A hollow arch of PBT-GF30, moulded in a front and a rear half, has a handle window through its right leg, and the cut leaves the space between the leg's skins open. This piece closes the front half of that window, from the joint plane to about 64 mm in front of it. From the floor and the arch's middle, a 10 mm handle rod crosses at x = 175, z = 321 mm; a 3.5 mm tapping screw comes from the front at x = 193.5, z = 296.5 mm, through a boss that ends 70 mm from the joint plane; and a release lever's stem, 18 mm wide and centred on that plane, passes the lower inner edge and spreads, from about z = 230 mm, into a paddle about 72 mm wide that stands in the window up to z = 267 mm. The arch carries the rod, so only knocks from hands and wet cleaning reach this piece. The yearly need is 3,000.

If this wall were part of the arch half, it would close off the hollow behind it and trap the mould's core. As a separate moulding it needs only two plates.

It uses the arch's own PBT-GF30, so both change size alike and a 0.2 mm gap round the rim is enough. The wall is 2.4 mm, since it carries no frame load, and its edges end flush with the leg's inner and outer faces.

One boss, 7 mm at its tip, meets the arch's boss 70 mm from the joint plane, with a 2.6 mm pilot for the screw. The rod's hole is about 10.75 mm on the wall's window side and widens with draft, so the rod never bears on the liner. The slot for the lever reaches 9.5 mm from the joint plane, which leaves the stem 0.5 mm a side. A small flat on the outer edge takes the gate.

The model, in build123d:

```python
"""Right liner."""

import math
from functools import cache
from build123d import *

DRAFT = 0.6  # usual draft of moulded walls, degrees
LEAN = math.tan(math.radians(DRAFT))
FAR = 120  # beyond the deepest moulding
ARCH_ROWS = [
    (0, 347, 0, 436, 74, 12, 46, 50, 33, 47),
    (38, 347, 39, 436, 74, 12, 46, 46, 32, 42),
    (62, 347, 73, 436, 74, 12, 46, 37, 31, 29),
    (73, 347, 78, 425, 74, 16, 42, 36, 22, 27),
    (86, 349, 79, 401, 74, 20, 38, 44, 7, 28),
    (105, 346, 110, 395, 74, 18, 35, 52, 11, 33),
    (139, 331, 162, 374, 75, 15, 29, 63, 11, 44),
    (180, 292, 208, 324, 79, 15, 26, 69, 11, 48),
    (213, 243, 238, 256, 80, 12, 21, 67, 10, 47),
    (228, 185, 255, 188, 77, 11, 19, 65, 7, 46),
    (227, 130, 254, 130, 74, 11, 20, 65, 6, 46),
    (224, 88, 257, 88, 76, 12, 21, 68, 6, 50),
    (220, 50, 266, 50, 93, 11, 20, 74, 11, 56),
]
FOOT_Z, NECK_Z = 54, 422.3  # the legs' soles and the flat on the arch's top
WINDOW_ROWS = [
    ((251, -2, 188), (234, -2, 215), (219, -2, 220)),
    ((251, 13, 189), (233, 11, 216), (218, 13, 221)),
    ((248, 29, 200), (229, 24, 224), (215, 29, 231)),
    ((243, 43, 223), (222, 37, 240), (209, 42, 247)),
    ((229, 55, 262), (209, 45, 269), (194, 55, 275)),
    ((208, 64, 303), (190, 50, 300), (175, 60, 298)),
    ((179, 68, 341), (164, 51, 330), (151, 59, 321)),
    ((144, 61, 372), (138, 45, 351), (128, 53, 337)),
    ((116, 47, 388), (123, 37, 365), (108, 46, 346)),
    ((97, 29, 397), (118, 22, 371), (98, 29, 347)),
    ((95, -2, 398), (117, -2, 372), (97, -2, 347)),
]
LINER_GAP, LINER_WALL, LINER_TIP = 0.2, 2.4, (251.3, 191.2)
HANDLE_AT = (175, 321)
HANDLE_ROD_D = 10
LINER_SCREW_AT = (193.5, 296.5)
LINER_BOSS_END = 70
STEM_W = 18


def blend(net, steps):
    """Rows of points at even steps along the cubic B-spline that has the given rows as control points."""
    ends = [[a * 2 - b for a, b in zip(net[i], net[j])] for i, j in ((0, 1), (-1, -2))]
    rows, out = [ends[0], *net, ends[1]], []
    for k in range((len(net) - 1) * steps + 1):
        i = min(k // steps, len(net) - 2)
        t = k / steps - i
        weights = ((1 - t) ** 3, 3 * t**3 - 6 * t * t + 4, -3 * t**3 + 3 * t * t + 3 * t + 1, t**3)
        out.append([sum((p * (w / 6) for p, w in zip(column, weights)), Vector()) for column in zip(*rows[i:i + 4])])
    return out


def moved_in(rows, depth):
    """The same rows of control points, moved square to their surface."""
    out = []
    for k, row in enumerate(rows):
        along = [b - a for a, b in zip(rows[max(k - 1, 0)], rows[min(k + 1, len(rows) - 1)])]
        normals = [(row[j + 1] - row[j]).cross(along[j] + along[j + 1]).normalized() for j in range(len(row) - 1)]
        pairs = zip([normals[0], *normals], [*normals, normals[-1]])
        out.append([p + (a + b) * (depth / (1 + a.dot(b))) for p, (a, b) in zip(row, pairs)])
    return out


def curve(points):
    return Edge.make_bspline(points, [0, 0, *range(len(points) - 1), len(points) - 2, len(points) - 2], 2)


def peg(tip, root, d, draft=DRAFT):
    """A boss or core pin: d across at its tip, and wider by its draft toward the root."""
    way = Vector(root) - Vector(tip)
    plane = Plane(tip, z_dir=way)
    if not draft:
        return Solid.make_cylinder(d / 2, way.length, plane)
    return Solid.make_cone(d / 2, d / 2 + way.length * math.tan(math.radians(draft)), way.length, plane)


def prism(points, way):
    return Solid.extrude(Face(Wire.make_polygon(points)), way)


def slab(low, high, x=(-300, 300), y=(-FAR, 3)):
    """All between two heights, which close in by the draft toward -y."""
    return prism([(x[0], v, z + way * v * LEAN) for v, z, way in ((y[0], low, -1), (y[1], low, -1), (y[1], high, 1), (y[0], high, 1))], (x[1] - x[0], 0, 0))


def along_y(at, y):
    return (at[0], y, at[1])


def arch_section(xi, zi, xo, zo, depth, edge_in, edge_out, shoulder, drop, neck):
    inner, across = Vector(xi, 0, zi), Vector(xo - xi, 0, zo - zi)
    thick = across.length
    outline = [(-0.07, -2), (0.016 * depth, 0.45 * depth), (0.04 * depth, 0.88 * depth), (edge_in, depth), ((edge_in + edge_out) / 2, depth), (edge_out, depth),
               (thick - drop, shoulder), (thick - 0.05 * neck, neck), (thick - 0.018 * neck, 0.5 * neck), (thick + 0.07, -2)]
    return [inner + across * (t / thick) - Vector(0, y, 0) for t, y in outline]


@cache
def arch_body(inset=0.0):
    """The right front quarter of the arch, solid, or the room within a wall of inset."""
    net = [arch_section(*row) for row in ARCH_ROWS]
    net = [[Vector(-p.X, p.Y, p.Z) for p in row] for row in net[2:0:-1]] + net
    rows = moved_in(blend(net, 5)[7:], inset)
    rows[0] = [Vector(rows[0][0].X, p.Y, p.Z) for p in rows[0]]
    rows[-1] = [Vector(p.X, p.Y, ARCH_ROWS[-1][1]) for p in rows[-1]]
    body = Solid.make_loft([Wire([curve(row), Edge.make_line(row[-1], row[0])]) for row in rows])
    return body & slab(FOOT_Z + inset, NECK_Z - inset, (-bool(inset), 300), (-FAR, bool(inset)))


@cache
def window(inset=0.0):
    """The right window, open toward +y; inset narrows it."""
    net = []
    for outer, crest, inner in ([Vector(x, -y, z) for x, y, z in row] for row in WINDOW_ROWS):
        past = (outer - inner).normalized() * 14
        net.append([outer + past, outer, crest, inner, inner - past])
    face = Shell.make_loft([Wire([curve(row)]) for row in moved_in(blend(net, 6), inset)]).face()
    return Solid.extrude(face, (0, FAR, 0))


def liner_openings():
    return [peg(along_y(HANDLE_AT, -30), along_y(HANDLE_AT, -FAR), HANDLE_ROD_D + 0.4, 0.5),
            peg(along_y(LINER_SCREW_AT, -54), along_y(LINER_SCREW_AT, -FAR), 2.6, 0.5)]


def liner_slot():
    return prism([(205, 1, 240), (220.6, 1, 240), (231.4, 1, 200), (205, 1, 200)], (0, -STEM_W / 2 - 1.5, 0))


@cache
def liner_outside():
    with BuildPart() as liner:
        add(arch_body() & window(LINER_GAP))
        add(peg(along_y(LINER_SCREW_AT, -LINER_BOSS_END), along_y(LINER_SCREW_AT, -35), 7))
        add(prism([(LINER_TIP[0] + y * LEAN, y, 180) for y in (1, -20)] + [(260, -20, 180), (260, 1, 180)], (0, 0, 25)), mode=Mode.SUBTRACT)  # a flat for the gate
    return liner.part


@cache
def make_right_liner():
    with BuildPart() as liner:
        add(liner_outside())
        add(window(LINER_GAP + LINER_WALL), mode=Mode.SUBTRACT)
        add([*liner_openings(), liner_slot()], mode=Mode.SUBTRACT)
    return liner.part


result = make_right_liner()
```
